A 1U rack case holds signal lamps, a small circuit board and a 48 V power supply that cools through its base. This is the case's floor, welded between two sides 437 apart. The front and rear walls leave it from y = 23.5 to 175, measured from the inside of the case's front wall. Each side has 5.5 holes at y = 65 and 135, 10 above the case's underside. The case is 40 high; its lid hangs 18 down inside, and 2.2 mm underneath the floor are free.

Seen from below, with x from the centreline, the board stands on four pressed M3 standoffs at x = −80 and −160, y = 100 and 150, which need 4.2 mm seats. The supply, 220 x 81 and 31 high, lies flat on the floor, held by M3 screws at x = −28 and 204, y = 130. It sheds about 30 W. Surrounding air may reach 57 °C and its base 85 °C. Yearly number: 300.

The supply has no heat sink of its own, so the floor is one. A steel sheet of 437 x 151.5 has 0.066 m² a side. At 10 W/m²K from both faces, 30 W would warm it by about 23 K if the heat spread evenly. It does not: in 1.5 mm steel, at 50 W/mK, it fades within about 61 mm of the supply. Only some 301 x 134 does the work, 0.040 m² a side, and the base warms by about 37 K, to 94 °C in the hottest air.

The floor alone thus misses the supply's limit by 9 K. So a black-anodised aluminium plate, 242 wide and 4 thick, lies between the two, with heat-sink paste on both sides. It runs out through a slot in the rear wall, steps up 20 there and ends 250 beyond the wall, where there is room. The plate is a piece of its own, asked of the lamp unit's designer, with 3.4 holes for the supply's screws, which are M3 x 10. The slot is asked of the rear wall's designer: from x = −33.5 to 209.5, and from the floor's upper face to 6 above the case's underside. It cuts through the wall's lower bend, or the plate would not lie flat. Supply and plate take 35 of the 37 between floor and lid. Without the step, the plate would lie only 6 above the unit below and shed little heat downward. With it, at 200 W/mK, the plate adds about 0.036 m² a side, which brings the base down to about 77 °C. The narrow gap below may add to that, so it needs a test. If no heat at all left through the gap, the floor's upper face would still do the work of 0.046 m²; with both faces of the plate that sheds 1.18 W/K, and the base would reach about 82 °C. The floor's own shape is the same with the plate as without: the plate lies flat on it, and the screws reach the same nuts. The lamp unit does not have the plate, the slot or the longer screws yet. Until it does, the miss of 9 K stands.

The sheet is 1.5 mm steel, laser cut, with a flange 18 high along each side for the welds. Lid and floor flanges together take 36 of the 40 mm, so they do not meet.

The supply's screws go into clinch nuts pressed in from below. The inside stays flat for the plate, and the nuts stand out 1.5 mm, within the 2.2 available. All six seats are 4.2 and are drilled in a jig, because pressed parts need a true hole. The flanges also have four 3.7 holes, behind those of the sides. The lid is held by tapping screws in such holes; the floor is welded, and its own stay empty. The floor is powder coated with the case.

The model, in CadQuery:

```python
"""Lamp floor, drawn upside down: z = 0 is its underside in the case, and the flanges, which stand up there, hang down here. y = 0 is the inside of the case's front wall."""

import cadquery as cq

T = 2
SKIN = 1.5
M5 = 5
PILOT = 3.7
M3 = 3
M6 = 6
CLINCH = {M3: (4.2, 6.3, 1.5), M5: (6.4, 8.7, 2), M6: (8.7, 11, 4)}  # self-clinching nuts: hole, body and its height
CASE_W, END_D, CASE_FLANGE, CASE_SCREW = 440, 25, 18, 10
CASE_IN = CASE_W - 2 * SKIN
LAMPS = (1, 200)
BOARD_AT = (120, 125)
BOARD_HOLES = (80, 50)
STANDOFF_D = 4.2
SUPPLY_AT = (-88, 130)
SUPPLY_POSTS = [(-116, 0), (116, 0)]


def channel(width, height, length, t):
    """Adds a channel whose flanges hang down from z = 0."""
    outside = (
        cq.Workplane("XY", origin=(0, 0, -height))
        .box(width, length, height, centered=(True, True, False))
        .edges("|Y and >Z")
        .fillet(2 * t)
    )
    inside = (
        cq.Workplane("XY", origin=(0, 0, -height))
        .box(width - 2 * t, length, height - t, centered=(True, True, False))
        .edges("|Y and >Z")
        .fillet(t)
    )
    return outside.cut(inside)


def holes(plane, points, d, reach=2 * T):
    return cq.Workplane(plane).pushPoints(points).circle(d / 2).extrude(reach, both=True)


def lid_y(case):
    return END_D + 40, case[1] - END_D - 40


def case_pan(case, play=0):
    """Adds the floor or, with play, the lid between the two ends."""
    middle = (case[1] - SKIN) / 2
    pan = channel(CASE_IN - 2 * play, CASE_FLANGE, case[1] + SKIN - 2 * END_D - 4 * play, SKIN)
    return pan.translate((0, middle, 0)).cut(holes("YZ", [(y, -CASE_SCREW) for y in lid_y(case)], PILOT, CASE_IN))


BOARD_POSTS = [(i * BOARD_HOLES[0] / 2, j * BOARD_HOLES[1] / 2) for i in (-1, 1) for j in (-1, 1)]
STANDOFFS, SUPPLY_NUTS = ([(at[0] + x, at[1] + y) for x, y in posts] for at, posts in ((BOARD_AT, BOARD_POSTS), (SUPPLY_AT, SUPPLY_POSTS)))

floor = (
    case_pan(LAMPS)
    .cut(holes("XY", [(-x, y) for x, y in STANDOFFS], STANDOFF_D))
    .cut(holes("XY", [(-x, y) for x, y in SUPPLY_NUTS], CLINCH[M3][0]))  # screws M3 x 10 hold the supply and the aluminium plate under it
)

result = floor
```
